A rider pulls a bicycle cable lock open, with up to 25 N and often in gloves, by a handle fixed for good over the locking pin's casting and the cable's end. The datum is the casting's 18 mm flange, 2.5 mm thick, whose front face must be free to stop against the lock's tube. In front of that face the handle must cover a 19.2 mm ring for 5.7 mm, then a 20.6 mm collar up to 11.5 mm, without touching either. A 27 mm number dial begins at 11.55 mm and needs a pointer on the outside of the bend. Behind the face the casting is 15 mm thick, turns 47° at 5.5 mm and runs on for 18.5 mm, with an 11 x 8.2 mm window round a crimped ferrule. A 12 mm sheathed cable follows. The handle must not scratch paint, and it lives outdoors from -20 to +60 °C. Yearly need: 100,000.

Soft TPE spares the paint and can be moulded straight over the casting and cable, so no fastener is needed. The melt fills the window above and below the ferrule and keys the grip to the metal.

The mouth is a stepped cup, 21.2 mm wide over the collar and just under 20 mm over the ring. Its floor lies 0.35 mm behind the flange's face, so metal meets metal first. At the rim the grip is 25 mm across, which leaves a 1.9 mm wall. It tapers to 15.5 mm at the cable and covers 8.5 mm of sheath.

A half-cone pointer stands at the rim on the outside of the bend. It is 8 mm long, but its tip is sunk in the grip and about 6 mm shows. Behind it, three round-ended grooves 0.7 mm deep and four crescent notches give a gloved finger hold for the pull. A raised pad, a crease and short grooves near the cable complete the surface.

The part in FreeCAD (millimetres):

```python
"""Pin grip.

x runs along the lock from its middle, so the datum, the flange's front face, is at x = 26.5.
The cable leaves toward +x, and y points into its loop.
"""

import math

import FreeCAD as App
import Part
from FreeCAD import Vector

DIALS = 4
PITCH = 7.5
STACK = DIALS * PITCH / 2  # from the middle of the lock to each end of the dials
DIAL_D = 27
CAM_T = 1.5
CAM_POST = 3
COLLAR_WEB = 1.3
COLLAR_L = CAM_T + CAM_POST + COLLAR_WEB
END_L = 5.7
FLANGE_X = STACK + COLLAR_L + END_L  # the tube's mouth, and the front face of the casting's flange
CABLE_D, CORNER_X, BEND = 12, 32, 47
ROPE_HOLE = 5.5
FERRULE_AF = 5.6
CRADLE_D, CRADLE_L, CRADLE_BEND_R, WALL_T = 15, 18.5, 10, 3.5
WINDOW_W, WINDOW_L, RELIEF_D, RELIEF_AT = 8.2, 11, 5, (32, -1.5)
FLANGE_D, FLANGE_T, DRAFT, CORE_DRAFT = 18, 2.5, 1.2, 2.5
SEAT_AT = CRADLE_L - WALL_T  # where the ferrule bears, along the tail
MOUTH_X, BEND_R, TAIL_L = STACK + 0.1, 28, 27
GRIP_ROWS, TIP_D = [(0, 25), (7, 24), (13, 22.5), (20, 20.5), (27, 19), (35, 17.5)], 15.5  # place, diameter
PAD_ROWS = [(13, 23, 23.2), (20, 21.2, 21.4), (26, 19.9, 19.8), (30, 19.2, 19), (33, 17.4, 17.4)]  # place, width, height
PAD_EDGE = [(38, -12), (34, -5), (39, 3), (39, 25), (60, 25), (60, -12)]  # seen from above
CREST_ROWS, CREST_EDGE = [(18, 22, 22), (26, 20.4, 20.3), (34, 18.8, 18.8)], [(39, 0), (47.5, 7.5), (39, 16)]  # on top of the pad
CREASE, CREASE_R = [(14.5, 40, -0.6), (20.5, 63, 0.3), (29, 104, -0.9)], 0.6  # place, angle, depth
POINTER_L, POINTER_R, POINTER_AT = 8, 2.6, 11
FINGER_AT, FINGER_R, FINGER_DEEP, FINGER_ARC = (7.5, 10.6, 13.7), 1.1, 0.7, 44
CRESCENTS = [(18.8, 0.5), (21.9, 1), (25.6, 1), (29.2, 0.8)]  # place, depth
CRESCENT_R, CRESCENT_ARC, CRESCENT_SWEEP = 1.3, 92, 4.2
FLEX_GROOVES, FLEX_R, FLEX_DEEP = [(31.5, 90), (35.2, 72), (38.9, 60)], 0.8, 0.6  # place, arc
CUP_D, CUP_STEP, CUP_FLOOR = 21.2, 0.6, FLANGE_X + 0.35
BEND_COS, BEND_SIN = math.cos(math.radians(BEND)), math.sin(math.radians(BEND))


def frame(origin, x_dir, z_dir):
    """The placement with this origin, x and z."""
    return App.Placement(origin, App.Rotation(x_dir, z_dir.cross(x_dir), z_dir, "ZXY"))


def placed(shape, placement):
    shape.Placement = placement
    return shape


def across_tail(distance):
    """The plane across the tail, at a distance from the corner."""
    return frame(
        Vector(CORNER_X + distance * BEND_COS, distance * BEND_SIN, 0),
        Vector(-BEND_SIN, BEND_COS, 0),
        Vector(BEND_COS, BEND_SIN, 0),
    )


def elbow_path(start_x, tail_length, radius):
    """A line along x that bends into the tail."""
    half = math.radians(BEND / 2)
    setback = radius * math.tan(half)
    bend_start = Vector(CORNER_X - setback, 0, 0)
    bend_middle = bend_start + Vector(radius * math.sin(half), radius * (1 - math.cos(half)), 0)
    bend_end = across_tail(setback).Base
    return Part.Wire([
        Part.LineSegment(Vector(start_x, 0, 0), bend_start).toShape(),
        Part.Arc(bend_start, bend_middle, bend_end).toShape(),
        Part.LineSegment(bend_end, across_tail(tail_length).Base).toShape(),
    ])


SPINE = elbow_path(MOUTH_X, TAIL_L, BEND_R)
SPINE_L = SPINE.Length


def rib(plane, diameter, thickness):
    """A round rib whose faces have draft from the parting."""
    reach = diameter / 2 + 1
    lean = reach * math.tan(math.radians(DRAFT))
    outline = [(0, 0), (reach, lean), (reach, thickness - lean), (0, thickness),
               (-reach, thickness - lean), (-reach, lean), (0, 0)]
    bar = Part.Face(Part.makePolygon([Vector(-reach, y, z) for y, z in outline])).extrude(Vector(2 * reach, 0, 0))
    disc = Part.makeCylinder(diameter / 2, thickness + 2, Vector(0, 0, -1))
    return placed(bar.common(disc), plane)


def window_section(z):
    """The window's outline at a height from the parting."""
    radius = 0.3 + abs(z) * math.tan(math.radians(CORE_DRAFT))
    x, y = WINDOW_L / 2 - 0.3, WINDOW_W / 2 - 0.3
    corners = [
        Part.makeCircle(radius, Vector(cx, cy, z), Vector(0, 0, 1), angle, angle + 90)
        for cx, cy, angle in ((x, y, 0), (-x, y, 90), (-x, -y, 180), (x, -y, 270))
    ]
    edges = []
    for corner, following in zip(corners, corners[1:] + corners[:1]):
        edges += [corner, Part.makeLine(corner.Vertexes[-1].Point, following.Vertexes[0].Point)]
    return Part.Wire(edges)


def terminal():
    # The casting's flange, and a cradle that traps the ferrule
    flange_plane = frame(Vector(FLANGE_X, 0, 0), Vector(0, 1, 0), Vector(1, 0, 0))
    profile = placed(
        Part.Wire(Part.makeCircle(CRADLE_D / 2)),
        frame(Vector(FLANGE_X + 1, 0, 0), Vector(0, 1, 0), Vector(1, 0, 0)),
    )
    end = (
        elbow_path(FLANGE_X + 1, CRADLE_L - 1, CRADLE_BEND_R)
        .makePipeShell([profile], True, False)
        .fuse(rib(flange_plane, FLANGE_D, FLANGE_T))
        .fuse(rib(across_tail(SEAT_AT + 1), CRADLE_D + 0.3, WALL_T - 1))
    )
    # The crimping jaws reach the ferrule through the window; a cored hole thins the elbow
    window = placed(
        Part.makeLoft([window_section(z) for z in (-CRADLE_D, 0, CRADLE_D)], True, True),
        frame(across_tail(SEAT_AT - WINDOW_L / 2).Base, Vector(BEND_COS, BEND_SIN, 0), Vector(0, 0, 1)),
    )
    wide = RELIEF_D / 2 + CRADLE_D * math.tan(math.radians(CORE_DRAFT))
    upper, lower = [
        Part.makeCone(RELIEF_D / 2, wide, CRADLE_D, Vector(*RELIEF_AT, 0), Vector(0, 0, way)) for way in (1, -1)
    ]
    hole = placed(Part.makeCylinder(ROPE_HOLE / 2, WALL_T + 1), across_tail(SEAT_AT - 1))
    return end.cut(window).cut(upper.fuse(lower)).cut(hole)


def rope_room():
    # Cable and ferrule in a grip; the melt also creeps into the narrow gaps beside them, which are left empty
    cable = placed(Part.makeCylinder(CABLE_D / 2, TAIL_L), across_tail(CRADLE_L - 0.5))
    width = WINDOW_W + 0.6
    ferrule = placed(
        Part.makeBox(width, FERRULE_AF, WINDOW_L + WALL_T, Vector(-width / 2, -FERRULE_AF / 2, 0)),
        across_tail(SEAT_AT - WINDOW_L - 0.3),
    )
    return ferrule.fuse(cable)


def station(s):
    """The plane across a grip at s; its x points into the loop and its y up."""
    for edge in SPINE.Edges:
        if s <= edge.Length + 1e-6:
            break
        s -= edge.Length
    u = edge.FirstParameter + (edge.LastParameter - edge.FirstParameter) * s / edge.Length
    way = edge.tangentAt(u)
    return frame(edge.valueAt(u), Vector(0, 0, 1).cross(way), way)


def grip_radius(s):
    rows = [*GRIP_ROWS, (SPINE_L, TIP_D)]
    (a, da), (b, db) = next(pair for pair in zip(rows, rows[1:]) if s <= pair[1][0])
    return (da + (db - da) * (s - a) / (b - a)) / 2


def groove(radius, places, round_ends=False):
    """A round bead through three points: place along the grip, angle up from the outside of the bend, and depth."""
    points = []
    for s, angle, depth in places:
        reach, a = grip_radius(s) + radius - depth, math.radians(angle)
        points.append(station(s).multVec(Vector(-reach * math.cos(a), reach * math.sin(a), 0)))
    start, middle, end = points
    path = Part.Arc(start, middle, end).toShape()
    center = path.Curve.Center
    axis = (middle - start).cross(end - middle)
    axis.normalize()
    disc = placed(
        Part.Face(Part.Wire(Part.makeCircle(radius))),
        frame(start, start - center, axis.cross(start - center)),
    )
    bead = disc.revolve(center, axis, math.degrees(path.Length / path.Curve.Radius))
    if round_ends:
        for tip, way in ((start, -1), (end, 1)):
            plane = frame(tip, tip - center, axis.cross(tip - center) * way)
            bead = bead.fuse(placed(Part.makeSphere(radius, Vector(0, 0, 0), Vector(0, 0, 1), 0, 90, 360), plane))
    return bead


def ellipse(plane, width, height):
    wire = Part.Wire(Part.Ellipse(Vector(0, 0, 0), max(width, height) / 2, min(width, height) / 2).toShape())
    if height > width:
        plane = plane.multiply(App.Placement(Vector(0, 0, 0), App.Rotation(Vector(0, 0, 1), 90)))
    return placed(wire, plane)


def pad(rows, outline, corner):
    """A raised field of the grip."""
    sections = [ellipse(station(s), width, height) for s, width, height in rows]
    edge = Part.makePolygon([Vector(x, y, -DIAL_D) for x, y in [*outline, outline[0]]])
    field = Part.Face(edge).extrude(Vector(0, 0, 2 * DIAL_D))
    field = field.makeFillet(corner, [e for e in field.Edges if e.BoundBox.ZLength > DIAL_D])
    return Part.makeLoft(sections, True, False, False, 8).common(field)


def pointer():
    x, y = MOUTH_X, -POINTER_AT
    base, top, tip = Vector(x, y, 0), Vector(x, y + POINTER_R, 0), Vector(x + POINTER_L, y, 0)
    # The arc leaves the top along (1, -0.1)
    chord = tip - top
    chord_angle = math.atan2(chord.y, chord.x)
    angle = (chord_angle + math.atan2(-0.1, 1)) / 2
    reach = chord.Length / 2 / math.cos(angle - chord_angle)
    middle = top + Vector(reach * math.cos(angle), reach * math.sin(angle), 0)
    outline = Part.Wire([
        Part.LineSegment(base, tip).toShape(),
        Part.Arc(tip, middle, top).toShape(),
        Part.LineSegment(top, base).toShape(),
    ])
    return Part.Face(outline).revolve(base, Vector(1, 0, 0), 360)


def grip_shape():
    """The outside of a grip."""
    sections = [
        placed(Part.Wire(Part.makeCircle(diameter / 2)), station(s))
        for s, diameter in [*GRIP_ROWS, (SPINE_L, TIP_D)]
    ]
    grip = Part.makeLoft(sections, True, False, False, 8)
    tip = max(grip.Faces, key=lambda face: face.CenterOfMass.x)
    grip = (
        grip.makeFillet(0.5, tip.Edges)
        .fuse(pad(PAD_ROWS, PAD_EDGE, 3))
        .fuse(pad(CREST_ROWS, CREST_EDGE, 0.8))
        .fuse(pointer())
    )
    # Finger grooves and crescent notches outside the bend
    for s in FINGER_AT:
        grip = grip.cut(groove(FINGER_R, [(s, k * FINGER_ARC / 2, FINGER_DEEP) for k in (-1, 0, 1)], round_ends=True))
    for s, depth in CRESCENTS:
        grip = grip.cut(groove(CRESCENT_R, [(s + abs(k) * CRESCENT_SWEEP, k * CRESCENT_ARC / 2, -0.6 if k else depth) for k in (-1, 0, 1)]))
    # Above and below: a crease along the pad's edge, and short grooves near the cable
    for side in (1, -1):
        grip = grip.cut(groove(CREASE_R, [(s, side * angle, depth) for s, angle, depth in CREASE]))
        for s, arc in FLEX_GROOVES:
            grip = grip.cut(groove(FLEX_R, [(s, side * 90 + k * arc / 2, -0.5 if k else FLEX_DEEP) for k in (-1, 0, 1)]))
    return grip


def cup():
    # The hollow in the grip's mouth, for the collar and the ring
    step, wide, narrow = STACK + COLLAR_L + 0.3, CUP_D / 2, CUP_D / 2 - CUP_STEP
    outline = [(MOUTH_X, 0), (CUP_FLOOR, 0), (CUP_FLOOR, narrow - 0.6), (CUP_FLOOR - 0.4, narrow - 0.2),
               (step + CUP_STEP, narrow - 0.1), (step, wide - 0.1), (MOUTH_X, wide), (MOUTH_X, 0)]
    face = Part.Face(Part.makePolygon([Vector(x, y, 0) for x, y in outline]))
    return face.revolve(Vector(0, 0, 0), Vector(1, 0, 0), 360)


def make_pin_grip():
    grip = grip_shape()
    for room in (cup(), rope_room(), terminal()):
        grip = grip.cut(room)
    return grip.removeSplitter()


result = make_pin_grip()
Part.show(result)
```
